Two upright rods, 84 mm apart, guide the cutting unit of a robotic mower as it is raised and lowered. Design the rod.

- Measured from its lower end, the upper end lies at 83 mm.
- The lower end stands in a round seat 10.05 mm wide and 10 mm deep, the upper end in one 3 mm deep. Each seat has a 3 mm plastic floor with a 4.5 mm hole, and the rod must hold both floors firmly against its ends.
- A plastic bush, 10.1 mm in bore and 30 mm long, slides over 40 mm of it without grease.
- When the mower hangs up on a hump, 70 N act 186 mm from the pair of rods: 13 N m, shared by both.
- Damp air; no rust that would score the bush.
- 120,000 a year are needed.

The seats and the bush settle a 10 mm diameter, so I first check that it is strong enough. Each rod takes 6.5 N m, and even if all of it acts at one section the stress is 6,500 / 98 = 66 MPa. Any stainless bar bears that.

I take 303, because it stays smooth in damp air and cuts freely, and each rod has two threads to cut. Drawn bar already has the sliding surface, so only the ends are worked: sawn, faced to 83 mm, drilled and tapped.

Each end has an M4 thread 9 mm deep in a 12 mm hole. An M4 × 10 screw through the 3 mm floor enters by 7 mm and can't bottom. Chamfers of 0.5 mm lead the rod into its seats, and the bush onto the rod. Both ends are alike, so it can't be fitted upside down.

The model, in CadQuery:

```python
"""Guide rod. Tapped M4 at both ends."""

import cadquery as cq

GUIDE_D = 10
GUIDE_Z = (117, 200)
GUIDE_THREAD = 9

length = GUIDE_Z[1] - GUIDE_Z[0]

result = (
    cq.Workplane("XY")
    .circle(GUIDE_D / 2)
    .extrude(length)
    .edges("%CIRCLE")
    .chamfer(0.5)
    .faces("<Z")
    .workplane(origin=(0, 0, 0))
    .cboreHole(3.3, 4, GUIDE_THREAD, depth=GUIDE_THREAD + 3)
    .faces(">Z")
    .workplane(origin=(0, 0, length))
    .cboreHole(3.3, 4, GUIDE_THREAD, depth=GUIDE_THREAD + 3)
)
```
